The rod carries up to 1,571 N from a clamp's piston to its toggle over an 86 mm stroke, in 8 bar air. Heights are from the piston's top face: an M10 spindle fixed in the piston stands 104 mm up inside the rod and screws out by up to 51 mm to set the clamp's opening, held by a 4 × 3 mm brake pad behind an M5 × 5 set screw at 5 mm; the clevis's shoulder is at 137 mm, with an M12 × 1.5 stud 14 mm long pointing down, fixed with high-strength thread locker that also seals the rod's bore. Between them the rod slides in a 16 mm bush and seal, and the closing stroke ends when it meets the bush's 28 mm flange at 10 mm height, inside a 28.5 mm recess; 2,000 a year.

The spindle has to disappear into the rod, so the rod is a tube: 16 mm outside, with a 10.5 mm bore that the M10 thread passes freely. Round the M12 thread it still has 86 mm², or 18 MPa at full force. Its thinnest section is the upper end face, 14.6 mm outside and 12.4 mm inside after its chamfers: 47 mm², or 34 MPa, which is still little for C45.

Only the lowest 20 mm are threaded M10. With 53 mm of spindle still inside when it is fully screwed out, that thread stays fully engaged.

A 26 × 10 mm collar at the lower end does three jobs. It meets the bush's flange as the closing stop, it has depth for the brake pad's cross hole, and its two flats, 22 mm across, take a spanner to screw the rod onto the clevis.

C45 bar is drilled from both ends while it is still stiff, then turned. The running surface is ground to 15.94 mm and hard chromed to 16 mm for the seal.

The model, in build123d:

```python
"""Rod."""

from collections import namedtuple
from math import cos, radians, sin, sqrt, tan
from build123d import *

SPIGOT_L = 6
ROD_D, ROD_COLLAR_D, ROD_COLLAR_L, ROD_FLATS = 16, 26, 10, 22  # the collar ends the closing stroke on the bush's flange
AIR_GAP = 0.5  # between piston and head, so that air reaches the piston's face
SPINDLE_D = 10
ROD_NUT_L = 20
BRAKE_L = 3
BRAKE_SQUEEZE = 0.4
BRAKE_SCREW_D = 5
SHAFT_Y = 37
SHAFT_H = 128
CRANK_R, LINK_L, OVER_CENTRE = 30, 37, 1.5
CLEVIS_L = 29
CLEVIS_STUD = 12
STUD_PITCH = 1.5
STUD_L = 14
PITCH = {3: 0.5, 4: 0.7, 5: 0.8, 6: 1, 8: 1.25, 10: 1.5}
Y = Vector(0, 1, 0)
Z = Vector(0, 0, 1)
ON_FLOOR = (Align.CENTER, Align.CENTER, Align.MIN)


def crank_pin(opening):
    return SHAFT_Y - CRANK_R * sin(radians(opening)), SHAFT_H + CRANK_R * cos(radians(opening))


def clevis_height(opening):
    y, h = crank_pin(opening)
    return h - sqrt(LINK_L**2 - y**2)


CLOSED_H = clevis_height(0) + OVER_CENTRE
BUSH_LOW = ROD_COLLAR_L - SPIGOT_L - AIR_GAP
ROD_L = CLOSED_H - CLEVIS_L - BUSH_LOW + ROD_COLLAR_L
Bore = namedtuple("Bore", "kind at along d depth drill drill_depth lead pitch")


def tapped(at, along, d, depth, pitch=None, lead=0.4):
    pitch = pitch or PITCH[d]
    return Bore("tap", Vector(at), along, d, depth, round(d - pitch + 0.01, 1), depth + round(1.6 * pitch, 1), lead, pitch)


def outline(corners):
    """A flat face through corners (u, v) or (u, v, radius)."""
    face = Face(Wire.make_polygon([c[:2] for c in corners]))
    for u, v, radius in (c for c in corners if len(c) == 3):
        face = face.fillet_2d(radius, [face.vertices().sort_by_distance((u, v, 0))[0]])
    return face if face.normal_at().Z > 0 else -face


def turned(corners, mode=Mode.ADD):
    """A profile (radius, z), revolved about z."""
    return revolve(Plane.XZ * outline(corners), Axis.Z, mode=mode)


def cut_holes(holes):
    """Holes with their lead-in chamfers and 140 degree points."""
    tools = []
    for h in holes:
        r, core = h.d / 2, h.drill / 2
        steps = [(0, 0), (r + h.lead, 0), (r, h.lead), (r, h.depth), (core, h.depth), (core, h.drill_depth)]
        steps.append((0, h.drill_depth + (0 if h.kind == "sink" else core * tan(radians(20)))))
        tools.append(Plane(h.at, z_dir=h.along) * Solid.revolve(Plane.XZ * outline(list(dict.fromkeys(steps))), 360, Axis.Z))
    add(tools, mode=Mode.SUBTRACT)


ROD_THREAD = tapped((0, 0, ROD_L), -Z, CLEVIS_STUD, STUD_L + 3, STUD_PITCH, 0.2)._replace(drill_depth=ROD_L - ROD_NUT_L)  # drilled on, as the spindle's room
ROD_NUT = tapped((0, 0, 0), Z, SPINDLE_D, ROD_NUT_L, lead=0.3)
BRAKE_AT = Vector(0, BRAKE_SQUEEZE - SPINDLE_D / 2 - BRAKE_L, ROD_COLLAR_L / 2)  # where the screw bears on the pad
BRAKE_HOLE = tapped((0, -ROD_COLLAR_D / 2, BRAKE_AT.Z), Y, BRAKE_SCREW_D, 6.8, lead=0)._replace(drill_depth=ROD_COLLAR_D / 2 - 3)
ROD_GROUND = ROD_D - 0.06  # under the chrome


def rod_profile(d=ROD_GROUND):
    collar, end = ROD_COLLAR_D / 2, ROD_D / 2 - 0.7
    return [(0, 0), (collar - 0.3, 0), (collar, 0.3), (collar, ROD_COLLAR_L - 0.3), (collar - 0.3, ROD_COLLAR_L), (d / 2, ROD_COLLAR_L),
            (d / 2, ROD_L - (d / 2 - end) * 3), (end, ROD_L), (0, ROD_L)]


with BuildPart() as rod:
    turned(rod_profile())
    Box(ROD_FLATS, 2 * ROD_COLLAR_D, ROD_L, align=ON_FLOOR, mode=Mode.INTERSECT)
    cut_holes([ROD_THREAD, ROD_NUT, BRAKE_HOLE])

result = rod.part
```
